A cable chain follows the carriage of a robot axis; this part ties the chain's moving end to the carriage. Datum: the middle of the end link's top face.

- End link: 50 mm wide, 22 mm high, top face level, with two 4.5 mm holes 15 mm to either side of the middle, across the chain.
- Carriage: two posts with M4 threads. Their flat ends stand upright 29 mm to the side of the datum, 34.6 mm above it and 13 mm apart along the travel.
- Load: about 0.5 kg of chain and leads hangs here. A hard stop at 36 m/s² adds some 20 N along the travel.
- Leads leave the link just below, so nothing sharp may point at them.
- 100 a year.

A level face and an upright one, 29 mm apart, call for a simple angle. It is laser-cut from 2 mm stainless steel, folded once and deburred.

The level leg covers the full 50 mm of the link and takes its two screws; the upright leg rises 41.6 mm, 7 mm past the posts' row. The part is 28 mm wide, which leaves 7.5 mm from the middle of each post's hole to the edge.

The hanging 5 N bends the fold with a lever of about 27 mm: 135 N mm on a section of 28 x 2² / 6 = 19 mm³ gives 7 MPa. In a hard stop, 20 N acts at the link's mid-height, 34.6 + 11 = 45.6 mm below the posts, and the two screws hold that with about 70 N each. It also acts 29 mm to the side of the posts' ends: these 580 N mm twist the upright leg, with 3 x 580 / (28 x 2²) = 16 MPa, and pull on one screw with about 45 N. The sheet and M4 screws bear many times that.

The inside bend radius is 2 mm, equal to the thickness.

The model, in CadQuery:

```python
"""X chain bracket. Origin on the chain's moving end."""

import math
import cadquery as cq

CLEAR = {2: 2.4, 3: 3.4, 4: 4.5, 5: 5.5, 6: 6.6, 8: 9}
TABLE_Z = 750
X_CENTRE = 110
PED_PLATE = (110, 120, 10)
COLUMN_H = 196
BEAM_T = 12
BEAM_Z = TABLE_Z + COLUMN_H + 2 * PED_PLATE[2]
WIDE = dict(half=51, wing_top=79)  # X and Y
X_FACE_Z = BEAM_Z + BEAM_T + WIDE["wing_top"]
BRACKET_T = 12
BRACKET_X = (-57, 93)
CHAIN = dict(pitch=40, h=22, w=50, across=15)
TRAY_T = 1.5
X_TRAY_Z = 900
X_TRAY_W = 60
TRAY_POST = 15
X_TRAY_X = X_CENTRE - WIDE["half"] - TRAY_POST - X_TRAY_W / 2
X_CHAIN_BEND = (*[2] * 6, 45, 90, 135, 180, 180)
X_CHAIN_RISE = CHAIN["pitch"] * sum(math.sin(math.radians(angle)) for angle in X_CHAIN_BEND)
X_CHAIN_END_Z = X_TRAY_Z + TRAY_T + CHAIN["h"] + X_CHAIN_RISE
HANGER_T = 2
X_HANGER_W, X_HANGER_SCREW, HANGER_POST = 28, 6.5, 10

face = X_CENTRE + BRACKET_X[0] - HANGER_POST - X_TRAY_X
row = X_FACE_Z + BRACKET_T / 2 - X_CHAIN_END_Z
half = X_HANGER_W / 2

# Bent sheet, seen from the side
bracket = (
    cq.Workplane("XZ")
    .moveTo(-CHAIN["w"] / 2, 0)
    .lineTo(face - 2 * HANGER_T, 0)
    .tangentArcPoint((face, 2 * HANGER_T), relative=False)
    .lineTo(face, row + 7)
    .lineTo(face - HANGER_T, row + 7)
    .lineTo(face - HANGER_T, 2 * HANGER_T)
    .tangentArcPoint((face - 2 * HANGER_T, HANGER_T), relative=False)
    .lineTo(-CHAIN["w"] / 2, HANGER_T)
    .close()
    .extrude(half, both=True)
)

# Screw holes to the chain and to the carriage
chain_holes = (
    cq.Workplane("XY")
    .pushPoints([(-CHAIN["across"], 0), (CHAIN["across"], 0)])
    .circle(CLEAR[4] / 2)
    .extrude(HANGER_T)
)
hanger_holes = (
    cq.Workplane("YZ", origin=(face, 0, 0))
    .pushPoints([(-X_HANGER_SCREW, row), (X_HANGER_SCREW, row)])
    .circle(CLEAR[4] / 2)
    .extrude(-HANGER_T)
)

result = bracket.cut(chain_holes).cut(hanger_holes)
```
